Two hundred times a year, an operator's screen of about 2.5 kg has to be hung so that it tilts by hand and stays where it is left. The bracket joins the screen's flat back, a 1.5 mm sheet with two 5.5 mm holes 18 mm apart for M5 screws and 4.7 mm high nuts, to a pivot block 44 mm wide, 20 mm deep and 32 mm high. M6 screws on spring washers enter the block's two sides on the tilt axis, at the middle of its depth and height, and clamp the bracket against them. Arm bars lie on the block's top and bottom, 16 mm from the axis. The screen's centre of mass is about 70 mm from the axis.

Two cheeks that can be squeezed onto a block, joined by a flat base, make a U: one laser-cut blank with two bends in 3 mm DC01. The cheeks stand 44.3 mm apart, 0.15 mm off the block at each side, so the screws close them with little force. The powder coat is masked on the clamping faces, because paint would creep and loosen the friction.

The axis stands 30 mm from the screen's back. The block's corners turn on a radius of √(10² + 16²) = 18.9 mm, and the nuts end 22.3 mm from the axis, so they pass.

The cheeks are 28 mm high and end 12 mm past the axis. With 10 mm corner radii that end reaches only 14.5 mm from the axis, and so turns under the bars at 16 mm.

The screen's 25 N × 70 mm = 1,750 N mm gives 1,750 / (2 × 3 × 28² / 6) = 2.2 MPa in the two cheeks.

CAD program (FreeCAD, mm):

```python
"""Tilt bracket."""

import FreeCAD as App
import Part
from FreeCAD import Vector

CLEAR = {3: 3.4, 4: 4.5, 5: 5.5, 6: 6.6, 8: 9}
RIGHT = Vector(1, 0, 0)
FRONT = Vector(0, -1, 0)
BOTH = (-1, 1)
BOX_D = 70
TILT_AT, TILT_T, TILT_H, TILT_SCREW_X, TILT_PLAY = (100, 16), 3, 28, 9, 0.15
KNUCKLE = (44, 20)


def drilled(points, way, d, depth):
    return [Part.makeCylinder(d / 2, depth, p, way * -1) for p in points]


def rounded(half, bottom, top, radius):
    """A block across the bracket's height, with its two bottom corners rounded."""
    block = Part.makeBox(2 * half, top - bottom, TILT_H, Vector(-half, bottom, -TILT_H / 2))
    corners = [e for e in block.Edges
               if abs(e.CenterOfMass.y - bottom) < 1e-4 and abs(e.CenterOfMass.z) < 1e-4]
    return block.makeFillet(radius, corners)


half, pivot = KNUCKLE[0] / 2 + TILT_PLAY + TILT_T, TILT_AT[0] - BOX_D
top = pivot + 12

# a bent sheet; the inside radius is one thickness
part = rounded(half, 0, top, 2 * TILT_T).cut(rounded(half - TILT_T, TILT_T, top, TILT_T))

ends = [e for e in part.Edges
        if abs(e.CenterOfMass.y - top) < 1e-4 and abs(abs(e.CenterOfMass.z) - TILT_H / 2) < 1e-4]
part = part.makeFillet(10, ends)

holes = drilled([Vector(half, pivot, 0)], RIGHT, CLEAR[6], 2 * half)
holes += drilled([Vector(s * TILT_SCREW_X, 0, 0) for s in BOTH], FRONT, CLEAR[5], TILT_T)

result = part.cut(holes)
Part.show(result)
```
